Twelve identical posts, 720 a year, hold up the two conveyor tables of a laminator in a dry factory hall; each stands on a foot plate whose top is 38 mm above the floor and carries a 60 mm wide rail whose underside is at 800 mm, with 1.5 kN of modules besides the table's own weight. An M16 levelling screw rises through the foot plate to 85 mm, and 60 mm wide sills and rails are welded to the sides. Cover panels are held by M4 screws 18 mm behind the frame's outer faces, at heights of 180 and 720 mm between neighbouring posts and of 180 and 520 mm across the table's end, and any post must fit any of the twelve places.

Load hardly matters here: 1.5 kN on about 855 mm² of steel is under 2 MPa. What matters is that panels can be screwed straight to the post. So it is S235 square tube of 60 × 60 mm, flush with rail and sills, with a 4 mm wall that gives an M4 screw nearly six turns. The tube also leaves room inside for the end of the levelling screw.

It is sawn to 762 mm, drilled, tapped, welded in and painted. The screw holes lie 12 mm from the middle of their faces, which is 18 mm behind the outer one. Those for the panels between posts go through both side walls. On the inner face the holes for the end panel are repeated on both sides of the middle. One piece therefore serves left and right, at either end, and unused holes do no harm.

The model, in CadQuery:

```python
"""Table post. Stands on z = 0, the top of its foot plate 38 mm above the floor, with +y outward; tapped for the panels between posts and, on its inner face, for an end panel."""

import cadquery as cq

SIDES = (-1, 1)
WORK_Z = 950  # top of the belts and of the hot plate
TUBE = 60
TAPPED_WALL = 4
RAIL_H = 150
RAIL_UNDER = WORK_Z - RAIL_H
SILL_TOP = 100
POST_FOOT_Z = 38
CROSS_RAIL_Z = 630
END_OPENING = CROSS_RAIL_Z - TUBE / 2 - SILL_TOP
SIDE_OPENING = RAIL_UNDER - SILL_TOP
DOOR_DEPTH = 15
PANEL_SCREW_DEPTH = 33
PANEL_SCREW_EDGE = 80
HEAVY_WALL = 8


def tube_corner(wall):
    """Outside radius: the heavy tubes are hot finished (EN 10210), the others cold formed (EN 10219)."""
    return (1.5 if wall >= HEAVY_WALL else 2) * wall


def box_tube(w, h, wall, length):
    """Hollow section, centred on the plane and square to it."""
    outside = cq.Workplane("XY").box(w, h, length).edges("|Z").fillet(tube_corner(wall))
    inside = (
        cq.Workplane("XY")
        .box(w - 2 * wall, h - 2 * wall, length)
        .edges("|Z")
        .fillet(tube_corner(wall) - wall)
    )
    return outside.cut(inside)


def panel_screw_heights(opening):
    return SILL_TOP + PANEL_SCREW_EDGE, SILL_TOP + opening - PANEL_SCREW_EDGE


offset = TUBE / 2 + DOOR_DEPTH - PANEL_SCREW_DEPTH
length = RAIL_UNDER - POST_FOOT_Z

end_panel_holes = (
    cq.Workplane("XZ", origin=(0, -TUBE / 2, 0))
    .pushPoints([(s * offset, z - POST_FOOT_Z) for s in SIDES for z in panel_screw_heights(END_OPENING)])
    .circle(4 / 2)
    .extrude(-TAPPED_WALL)
)
rear_panel_holes = (
    cq.Workplane("YZ", origin=(-TUBE / 2, 0, 0))
    .pushPoints([(offset, z - POST_FOOT_Z) for z in panel_screw_heights(SIDE_OPENING)])
    .circle(4 / 2)
    .extrude(TUBE)
)

result = (
    box_tube(TUBE, TUBE, TAPPED_WALL, length)
    .translate((0, 0, length / 2))
    .cut(end_panel_holes)
    .cut(rear_panel_holes)
)
```
